Four hundred of these are needed a year to join a solid 125 x 30 mm tyre, bore 100 mm, to the driven shaft of a restaurant robot. The shaft's end is 12 mm across with a 4 x 4 x 10 mm key, and a spacer 19.5 mm across gives the hub its axial seat, which is the datum: the outer bearing's middle lies 9.5 mm inboard of it, a fixed bearing housing 42 mm across ends 1 mm inboard, that housing's 64 mm flange and screw heads end 39 mm inboard, and the base's wall stands about 20 mm outboard, with an end screw and washer still to fit. The wheel carries 100 N, at worst about 590 N, and passes 2.7 N m rated and 6 N m peak, on tile that may be wet.

To spare the shaft, the tyre should run over the outer bearing, yet a fixed housing stands there. The hub is therefore a cup: a 90 mm recess, 24 mm deep, slips over the housing and puts the tyre's middle 9 mm inboard of the seat, only 0.5 mm from the bearing's.

It is turned from both sides in 6061-T6 aluminium. The rim is 100 mm across and 30 mm wide, the tyre's full width, with a 5 mm wall to bond it to. A 6 mm web joins the rim to a 30 mm boss, and six 16 mm holes lighten the web.

The boss is 14 mm long, which covers the whole key and leaves room for the end screw inside the base's wall. The keyway is broached. At 6 N m the key pushes with 1,000 N; over 1.5 x 6 mm of flank that is 111 MPa, well below the alloy's yield.

The model, in FreeCAD:

```python
"""Wheel hub. z runs outboard along the axle; the seat on the spacer, the brief's datum, lies at z = HUB_Z = 69."""

import math
import FreeCAD as App
import Part
from FreeCAD import Vector

COUPLING_Z = (11, 39)
BEARING_W = 9
SPACER_L = 5
BEARING_Z = [COUPLING_Z[1] + 2 + k * (BEARING_W + SPACER_L) for k in (0, 1)]
CIRCLIP_Z = BEARING_Z[1] + BEARING_W
HUB_Z = CIRCLIP_Z + SPACER_L
HUB_D, HUB_W, HUB_WEB, HUB_RECESS, HUB_BOSS, HUB_L, HUB_BORE, HUB_HOLES = 100, 30, 6, 90, 30, 14, 12, (62, 16, 6)
RIM_Z = HUB_Z + HUB_WEB - HUB_W
KEY = (4, 10)
KEYWAY_TOP = 7.8


def slab(x0, x1, y0, y1, z0, z1):
    return Part.makeBox(abs(x1 - x0), abs(y1 - y0), abs(z1 - z0), Vector(min(x0, x1), min(y0, y1), min(z0, z1)))


def circle_of(pcd, count, first=45):
    return [(pcd / 2 * math.cos(a), pcd / 2 * math.sin(a)) for a in (math.radians(first + k * 360 / count) for k in range(count))]


def turned(profile):
    """A half section, radius and height, revolved about z."""
    points = [Vector(r, 0, z) for r, z in profile]
    face = Part.Face(Part.makePolygon(points + points[:1]))
    return face.revolve(Vector(0, 0, 0), Vector(0, 0, 1), 360)


r, bore, web, end = HUB_D / 2, HUB_BORE / 2, HUB_Z + HUB_WEB, HUB_Z + HUB_L
hub = turned([(HUB_RECESS / 2, RIM_Z), (r - 1, RIM_Z), (r, RIM_Z + 1), (r, web), (HUB_BOSS / 2, web), (HUB_BOSS / 2, end - 1), (HUB_BOSS / 2 - 1, end),
              (bore, end), (bore, HUB_Z + 0.5), (bore + 0.5, HUB_Z), (HUB_RECESS / 2, HUB_Z)])
holes = [Part.makeCylinder(HUB_HOLES[1] / 2, end - RIM_Z, Vector(x, y, RIM_Z)) for x, y in circle_of(HUB_HOLES[0], HUB_HOLES[2], 0)]
hub = hub.cut(holes)
hub = hub.cut(slab(0, KEYWAY_TOP, -KEY[0] / 2, KEY[0] / 2, HUB_Z, end))

result = hub
Part.show(result)
```
